- A housing on the upper side of a delivery robot, over a small lidar and a signal lamp.
- Datum: on its flat seat on the cabin, midway between the foot's front and rear edges and 85 mm above its lowest point; u toward the robot's rear, v up, w outward.
- Lidar: base 38 × 38 mm, 15 high, centred at (0, −22); above it a 35 mm turret up to w 36. It scans parallel to the seat and must see forward, rearward and down.
- Lamp: strip 44 × 10 × 3 mm at (0, 34), to be seen from outside through a pane of 72 × 24 × 1.5 mm.
- Fixing from inside the cabin: 4.2 mm tapping screws at (−34, 12) and (34, 30).
- Guests lean on it: 100 N toward the cabin.
- Stand out no more than 50 mm, so that it stays within the robot's turning circle.
- 2,000 a year.

The lidar needs an open view on three sides, so the housing is slotted through just where it would be stiffest. Polycarbonate takes the knocks that such a slotted shell gets. It is moulded with 3 mm walls, and a slide from below forms the slot.

The slot runs from w 16 to 37, 1 mm clear of the lidar's base and of the turret's top, and ends just above the turret. Outside it, the outer wall hangs from its upper edge only, so three ribs behind it stiffen it.

The pod stands 45 mm out and flares toward its foot, which spreads a guest's push over the seat. The foot ends in a land of 1 mm, since a feather edge would not fill and would chip. Two bosses of 8.5 mm reach down to the seat for the screws. The upper face slopes and has a recess 1 mm deep for the lamp's pane, with an opening 3 mm smaller all round as its ledge. A second slide, square to this face, forms the recess and the opening: the face's normal lies 41.5° off the mould's pull along w, so without that slide the recess's lower edge would lock in the mould by 1 × sin 41.5° = 0.7 mm.

The model, in CadQuery:

```python
"""Pod."""

import math
import cadquery as cq

WALL = 3  # of all mouldings
DRAFT = 1  # degrees
FAR = 400  # beyond the robot's side
POD_SLOPE = 0.28
POD_ROWS = [(0, 61, 63, -85), (2.5, 55, 61, -80), (9, 50, 55, -77), (38, 47, 21, -76), (43, 46, 14, -75), (45, 43, 8, -72)]  # out, half width, top, bottom
POD_EDGE = 3  # the radius on both sides of its sloping face
POD_LAND = 1  # its flared foot ends in a land, not in a feather edge
POD_SLOT = (16, 37, -3)  # from, to, top
POD_LENS = (72, 24)
POD_SCREWS, POD_BOSS, POD_PILOT = [(-34, 12), (34, 30)], 8.5, 3.5  # for 4.2 mm tapping screws
POD_RIBS = (-20, 0, 20)  # behind its outer lip


def tan(degrees):
    return math.tan(math.radians(degrees))


def peg(at, d, length, draft):
    """A cylinder of diameter d from at upwards, widening by draft."""
    return cq.Solid.makeCone(d / 2, d / 2 + length * tan(draft), length, cq.Vector(*at))


def boss(at, d, pilot, draft):
    """A screw boss from its tip back into a wall."""
    return cq.Workplane(obj=peg(at, d, 60, DRAFT / 2)).cut(cq.Workplane(obj=peg(at, pilot, 60, -draft)))


def pod_section(half, top, bottom, out, edge=POD_EDGE):
    wire = (
        cq.Workplane("XY", origin=(0, 0, out))
        .moveTo(-half, top - half * POD_SLOPE)
        .lineTo(half, top + half * POD_SLOPE)
        .lineTo(half, bottom + half)
        .threePointArc((0, bottom), (-half, bottom + half))
        .close()
        .val()
    )
    face = cq.Face.makeFromWires(wire)
    return face.fillet2D(edge, sorted(face.Vertices(), key=lambda v: v.Y)[-2:]).outerWire()


def pod_body(inset=0):
    """The pod's outer body, or the room inside it."""
    rows = POD_ROWS
    if inset:
        (_, half, top, bottom), (out, half_out, top_out, bottom_out) = POD_ROWS[2:4]
        face = POD_ROWS[-1][0] - inset
        rows = [
            (-1, *POD_ROWS[0][1:]),
            (POD_ROWS[1][0] - inset / 3, *POD_ROWS[1][1:]),
            (POD_ROWS[2][0] - inset / 3, half, top, bottom),
            (face, half_out - 0.4, top_out - (face - out + inset / 3) * (top - top_out) / (out - POD_ROWS[2][0]), bottom_out + 0.2),
        ]
    rings = [pod_section(half - inset, top - inset * 1.2, bottom + inset, out, max(POD_EDGE - inset, 1)) for out, half, top, bottom in rows]
    land = [] if inset else [pod_section(*POD_ROWS[0][1:], POD_LAND)]
    body = cq.Workplane(obj=cq.Solid.makeLoft([rings[0], *land, *rings[1:4]], True))
    if not inset:
        body = body.union(cq.Workplane(obj=cq.Solid.makeLoft(rings[3:])))  # the round shoulder
    return body


def pod_slot():
    low, high, top = POD_SLOT
    face = (
        cq.Sketch()
        .polygon([(0, low), (0, high), (-150, high + 1.5), (-150, low - 1.5), (0, low)])
        .vertices(">X")
        .fillet(5)
    )
    plane = cq.Plane(origin=(0, top, 0), xDir=(-POD_SLOPE, 1, 0), normal=(1, POD_SLOPE, 0))
    return cq.Workplane(plane).placeSketch(face).extrude(200, both=True)


def pod_lens_plane():
    """The middle of the pod's sloping face."""
    (z0, _, y0, _), (z1, _, y1, _) = POD_ROWS[2:4]
    along = cq.Vector(1, POD_SLOPE, 0)
    return cq.Plane(origin=(0, (y0 + y1) / 2, (z0 + z1) / 2), xDir=along, normal=cq.Vector(0, y1 - y0, z1 - z0).cross(along))


def pod_lens_cut(more, depth):
    plane = pod_lens_plane()
    z1, _, y1, _ = POD_ROWS[3]
    down = plane.toLocalCoords(cq.Vector(0, y1, z1))
    half, high = POD_LENS[0] / 2 + more, POD_LENS[1] / 2 + more
    skew = high * down.x / down.y
    wire = (
        cq.Workplane(plane)
        .workplane(offset=-depth)
        .polyline([(-half - skew, -high), (half - skew, -high), (half + skew, high), (-half + skew, high)])
        .close()
        .val()
    )
    face = cq.Face.makeFromWires(wire)
    face = face.fillet2D(1, face.Vertices())
    return cq.Workplane(obj=cq.Solid.extrudeLinear(face, cq.Vector(0, 0, 20)))


pod = pod_body().cut(pod_body(WALL))
for u, v in POD_SCREWS:
    pod = pod.union(boss((u, v, 0), POD_BOSS, POD_PILOT, 0.6).intersect(pod_body(WALL / 2)))
for u in POD_RIBS:
    rib = (
        cq.Workplane("XZ")
        .polyline([(u - 0.6, POD_SLOT[1] + 0.5), (u + 0.6, POD_SLOT[1] + 0.5), (u + 0.9, POD_ROWS[-1][0]), (u - 0.9, POD_ROWS[-1][0])])
        .close()
        .extrude(FAR, both=True)
    )
    pod = pod.union(rib.intersect(pod_body(WALL / 2)))
pod = pod.cut(pod_slot()).cut(pod_lens_cut(1.5, 1)).cut(pod_lens_cut(-3, 5))

result = pod
```
